- First shaft of an extruder's gearbox: a belt pulley drives it, and it drives a gear wheel.
- Datum: x = 0 at the pulley end.
- Pulley: bore 45, hub from x -1 to 84, key 14 x 9 x 70, held by an M16 screw in the shaft's end. Belt pull about 2.4 kN at x 40.
- Lip seal for a 50 shaft at x 103 to 111.
- Bearings 6210 (50 x 90 x 20) at x 135 to 155 and x 331 to 351.
- Mating wheel: 49 teeth, module 4, left-handed helix of 9.7 degrees, at x 166 to 216, 140 from this axis. Ratio 20:49.
- 189 N m at 933 rpm, half as much again at peaks. Oil bath.
- 120 a year.

With 20 teeth of module 4 the pinion's root is about 71 mm across, well above the shaft, so I cut the teeth into the shaft itself. There is no key or fit to work loose. The teeth are 54 mm wide, 2 mm past the wheel on each side, so the full face always meshes.

The shaft is turned between centres and hobbed. I use 31CrMoV9 because nitriding gives hard flanks with little distortion. The seats are then ground in one holding.

The diameters step from 45 at the pulley to 50 at seal and bearing and 60 between the bearings, so that pulley and both bearings stop on shoulders. Reliefs beside the ground seats let the wheel run out.

The lip seal comes on over the pulley's end and meets the shoulder at x 84. That edge is broken only 0.5 mm, to 49 across, and a lip for a 50 shaft needs a lead-in from about 46.5. So large a chamfer would leave the pulley hardly any shoulder, so I keep the small one and have the seal fitted over a smooth, oiled sleeve, 45.1 inside. It tapers from 46.5 outside at the shaft's end to 51 at the shoulder, and its thin rim, 50.1 inside, reaches 3 mm over the shoulder, so that the lip never meets the edge. The sleeve comes off before key and pulley go on, and whoever changes the seal later needs it too.

The belt pulls 105 mm outside the rear bearing's middle: 252 N m, or about 21 MPa in the 50 mm section.

The part in build123d (millimetres):

```python
"""Input shaft. Its pulley end lies at x = -430 here: add 430 for the brief's x."""

import math
from build123d import *

X, Y, Z = Vector(1, 0, 0), Vector(0, 1, 0), Vector(0, 0, 1)
CUT = Mode.SUBTRACT
SEAT_FIT = 0.012


def cos(degrees):
    return math.cos(math.radians(degrees))


def tan(degrees):
    return math.tan(math.radians(degrees))


def both(half, centre=0):
    return (centre - half, centre + half)


def row(first, pitch, count):
    return [first + pitch * k for k in range(count)]


SHAFT_END = -430
INPUT_END = 45
INPUT_SHOULDER = -346  # the lip seal passes its edge on a tapered fitting sleeve
END_TAP = (16, 38)
PULLEY_KEY_X = (SHAFT_END + 5, SHAFT_END + 75)
FAST, SLOW = dict(module=4, pinion=20, wheel=49, centres=140), dict(module=5, pinion=19, wheel=71, centres=230)
BACKLASH, MID_Y, INPUT_Y = 0.2, -SLOW["centres"], -SLOW["centres"] - FAST["centres"]
BEARINGS = {"6206": (30, 62, 16), "6210": (50, 90, 20), "6310": (50, 110, 27), "6218": (90, 160, 30)}
SEATS = {  # y, bearing, its rear and front place, cap diameter, screw circle, screws
    "input": (INPUT_Y, "6210", -295, -99, 126, 108, 4),
    "middle": (MID_Y, "6310", -302, -99, 148, 130, 4),
    "output": (0, "6218", -302, -102, 210, 186, 8)}
FAST_WHEEL_X = (-264, -214)
SLOW_WHEEL_X = (-194, -114)


def outline(points):
    """A face through (u, v) or (u, v, corner radius)."""
    corners = []
    for k, point in enumerate(points):
        here, before, after = (Vector(*p[:2]) for p in (point, points[k - 1], points[(k + 1) % len(points)]))
        if len(point) < 3 or not point[2]:
            corners.append((here, None, here))
            continue
        a, b = (before - here).normalized(), (after - here).normalized()
        half = math.acos(a.dot(b)) / 2
        reach = point[2] / math.tan(half)
        corners.append((here + a * reach, here + (a + b).normalized() * (point[2] / math.sin(half) - point[2]), here + b * reach))
    edges = []
    for (start, crown, end), following in zip(corners, corners[1:] + corners[:1]):
        if crown is not None:
            edges.append(Edge.make_three_point_arc(start, crown, end))
        if (following[0] - end).length > 1e-6:
            edges.append(Edge.make_line(end, following[0]))
    return Face(Wire(edges))


def rect(us, vs, r=0):
    return outline([(us[0], vs[0], r), (us[1], vs[0], r), (us[1], vs[1], r), (us[0], vs[1], r)])


def prism(axis, sketches, span, mode=Mode.ADD):
    """Extrudes along an axis. Sketches lie in (y, z) for "X", (x, z) for "Y" and (x, y) for "Z"; a Plane serves as an axis too."""
    plane, way = (axis, axis.z_dir) if isinstance(axis, Plane) else {"X": (Plane.YZ, X), "Y": (Plane.XZ, Y), "Z": (Plane.XY, Z)}[axis]
    place = Location(way * span[0]) * plane.location
    sketches = sketches if isinstance(sketches, list) else [sketches]
    extrude([sketch.moved(place) for sketch in sketches], amount=span[1] - span[0], dir=way, mode=mode)


def turned(profile, axis="X", at=(0, 0, 0), mode=Mode.ADD):
    """Revolves a profile of (place along the axis, radius)."""
    along, out = {"X": (X, Y), "Y": (Y, Z), "Z": (Z, X)}[axis]
    revolve(outline(profile).moved(Plane(origin=at, x_dir=along, z_dir=along.cross(out)).location), Axis(at, along), mode=mode)


def shouldered(start, *steps, lead=1, ground=()):
    """The profile of a stepped shaft with broken edges. Each shoulder has a radius, and beside the diameters in ground a relief, DIN 509 E."""
    points = [(start, 0), (start, steps[0][0] / 2 - lead), (start + lead, steps[0][0] / 2)]
    for (before, place), (after, _) in zip(steps, steps[1:]):
        low, high, way = min(before, after) / 2, max(before, after) / 2, 1 if after > before else -1
        root = [(place - 3 * way, low), (place - 1.2 * way, low - 0.5), (place, low - 0.5, 0.8)] if 2 * low in ground else [(place, low, 0.4)]
        points += [*root, (place, high - 0.5), (place + 0.5 * way, high)][::way]
    d, end = steps[-1]
    return [*points, (end - lead, d / 2), (end, d / 2 - lead), (end, 0)]


def centre_hole(face, way, d=8):
    turned([(face, 0), (face, d / 2), (face + way * d * cos(30), 0)], mode=CUT)


def end_tap(face, d, depth):
    """A tapped centre hole, DIN 332 D."""
    turned([(face, 0), (face, d / 2 + 2), (face + 4 * cos(30), d / 2), (face + depth, d / 2), (face + depth, 0)], mode=CUT)


KEYS = {24: (8, 7, 4), 45: (14, 9, 5.5), 48: (14, 9, 5.5), 50: (14, 9, 5.5), 55: (16, 10, 6), 95: (25, 14, 9)}  # DIN 6885: width, height, depth in the shaft


def keyseat(d, span, turn=0):
    width, _, depth = KEYS[d]
    prism(Plane.XY.rotated((turn, 0, 0)), rect(span, both(width / 2), width / 2), (d / 2 - depth, d / 2 + 1), CUT)


def helix_angle(stage):
    return math.degrees(math.acos(stage["module"] * (stage["pinion"] + stage["wheel"]) / (2 * stage["centres"])))


def gear_diameter(stage, which, modules=1):
    """Over the tips, or so many modules over the pitch circle."""
    return stage["module"] * (stage[which] / cos(helix_angle(stage)) + 2 * modules)


def gear_outline(stage, which):
    """Involute teeth of 20 degrees square to their helix, drawn across the axis, with the root that the hob's rounded tip rolls out. The pinion has a gap toward +y, the wheel a tooth toward -y."""
    module, teeth, lean = stage["module"], stage[which], cos(helix_angle(stage))
    pitch, tip = (gear_diameter(stage, which, k) / 2 for k in (0, 1))
    pressure, hob_r = math.atan(tan(20) / lean), module / 4
    involute = lambda r: math.tan(math.acos(pitch * math.cos(pressure) / r)) - math.acos(pitch * math.cos(pressure) / r)
    half = lambda r: math.pi / (2 * teeth) - BACKLASH / (2 * pitch) + involute(pitch) - involute(r)
    corner = math.pi * pitch / (2 * teeth) + BACKLASH / 2 - module * math.tan(pressure) - hob_r / math.cos(pressure)

    def rolled(slope):
        across, out = module / math.tan(slope) + hob_r * math.cos(slope), pitch - module - hob_r * math.sin(slope)
        return math.hypot(across, out), math.pi / teeth - (corner - module / math.tan(slope)) / pitch - math.atan2(across, out)

    root = [rolled(slope) for slope in row(math.pi / 2, (pressure - math.pi / 2) / 5, 6)]
    flank = root[-1:] + [(r, half(r)) for r in row(root[-1][0], (tip - root[-1][0]) / 5, 6)[1:]]
    at = lambda r, angle: Vector(r * math.cos(angle), r * math.sin(angle))
    (floor, toe), step, edges = root[0], 2 * math.pi / teeth, []
    for a in row(step / 2 if which == "pinion" else math.pi, step, teeth):
        edges += [Edge.make_spline([at(r, a + side * angle) for r, angle in curve]) for side in (-1, 1) for curve in (root, flank)]
        edges.append(Edge.make_three_point_arc(at(tip, a - half(tip)), at(tip, a), at(tip, a + half(tip))))
        edges.append(Edge.make_three_point_arc(at(floor, a + toe), at(floor, a + step / 2), at(floor, a + step - toe)))
    return Face(Wire(edges))


GEARS = {  # stage, which of the pair, its faces and its hand; both on the middle shaft are left-handed, so that their thrusts oppose
    "Input shaft": (FAST, "pinion", (FAST_WHEEL_X[0] - 2, FAST_WHEEL_X[1] + 2), 1), "Middle wheel": (FAST, "wheel", FAST_WHEEL_X, -1),
    "Middle shaft": (SLOW, "pinion", (SLOW_WHEEL_X[0] - 3, SLOW_WHEEL_X[1] + 3), -1), "Output wheel": (SLOW, "wheel", SLOW_WHEEL_X, 1)}


def helical_teeth(name):
    stage, which, (start, end), hand = GEARS[name]
    twist = hand * math.degrees(2 * (end - start) * tan(helix_angle(stage)) / gear_diameter(stage, which, 0))
    section = gear_outline(stage, which).moved(Rot(-twist / 2, 0, 0) * Plane.YZ.offset(start).location)
    add(Solid.extrude_linear_with_rotation(section, (start, 0, 0), X * (end - start), twist))


def seat_ends(seat):
    """The outer and inner face of the rear bearing, then the inner and outer face of the front one."""
    _, number, rear, front, *_ = SEATS[seat]
    return rear, rear + BEARINGS[number][2], front, front + BEARINGS[number][2]


def journal(seat):
    return BEARINGS[SEATS[seat][1]][0] + SEAT_FIT


_, a, b, end = seat_ends("input")
seat, pulley = journal("input"), INPUT_END - 0.02
with BuildPart() as part:
    turned(shouldered(SHAFT_END, (pulley, INPUT_SHOULDER), (seat, a), (60, b), (seat, end), ground=[pulley, seat]))
    helical_teeth("Input shaft")
    keyseat(INPUT_END, PULLEY_KEY_X)
    end_tap(SHAFT_END, *END_TAP)
    centre_hole(end, -1)

result = part.part
```
